- Protects a bundle of motor leads where it rises through a window in a metal plate.
- Window: 12.8 x 10.8 mm with 3 mm corner radii, cut in 2 mm aluminium sheet.
- Below: the plate lies flat on a metal block, so nothing may stand out under it. The leads come up from a hollow in that block.
- Bundle: three silicone leads of 1.9 mm, two of 0.8 mm and, in half of the places, one of 1.1 mm. They are threaded through one by one.
- Constant vibration from propellers at 77 to 113 turns a second.
- Four in each aircraft, 600 a year.

Soft silicone would chafe on a cut metal edge under this vibration, so the window gets a plastic lining all round. Sintered PA12 is smooth enough after blasting, and the pieces can fill gaps in a build of larger ones.

The sleeve is 12.6 x 10.6 mm outside, which leaves 0.1 mm a side for glue. Its wall is 0.8 mm, so an opening of 11 x 9 mm remains for the leads. It reaches 1.8 mm into the 2 mm plate and stays clear of the block below. The lowest 0.2 mm of the metal stays bare, but 0.9 mm behind the lining's face, and the leads rise steeply enough to bear on the plastic instead.

A rim 1 mm high stands 0.7 mm beyond the window all round. It stops the bush from dropping through, sets its depth while the glue cures, and covers the upper edge of the metal.

Square edges at the ends of the opening could chafe the leads where they bend, so both are rounded to a radius of 0.4 mm. At the lower end this takes half of the sleeve's wall, and the bare metal still lies 0.5 mm behind the rounding.

The part in build123d (millimetres):

```python
"""Lead bush."""

from build123d import *

PLAY = 0.2  # from the sleeve's end to the plate's underside
PLATE_T = 2
LEAD_WINDOW = (12.8, 10.8)
LEAD_WINDOW_R = 3
LINING_T = 0.8  # the sleeve's wall
GLUE = 0.1
MOUTH_R = 0.4  # the leads bend over both ends of the opening
ADD = Mode.ADD
CUT = Mode.SUBTRACT


def block(xs, ys, zs, mode=ADD, r=0):
    """A block between bounds, with upright edges of radius r. One number stands for a centred size."""
    (x0, x1), (y0, y1), (z0, z1) = (sorted(s) if isinstance(s, tuple) else (-s / 2, s / 2) for s in (xs, ys, zs))
    with BuildSketch(Plane.XY.offset(z0)) as base:
        with Locations(((x0 + x1) / 2, (y0 + y1) / 2)):
            RectangleRounded(x1 - x0, y1 - y0, r) if r else Rectangle(x1 - x0, y1 - y0)
    extrude(Plane.XY.offset(z0) * base.sketch_local, z1 - z0, dir=(0, 0, 1), mode=mode)


with BuildPart() as bush:
    for out, zs, mode in ((0.7, (0, 1), ADD), (-GLUE, (-PLATE_T + PLAY, 0), ADD), (-GLUE - LINING_T, (-PLATE_T, 1), CUT)):
        block(LEAD_WINDOW[0] + 2 * out, LEAD_WINDOW[1] + 2 * out, zs, mode, LEAD_WINDOW_R + out)
    faces = bush.faces().sort_by(Axis.Z)
    fillet([edge for face in (faces[0], faces[-1]) for edge in face.inner_wires()[0].edges()], MOUTH_R)

result = bush.part
```
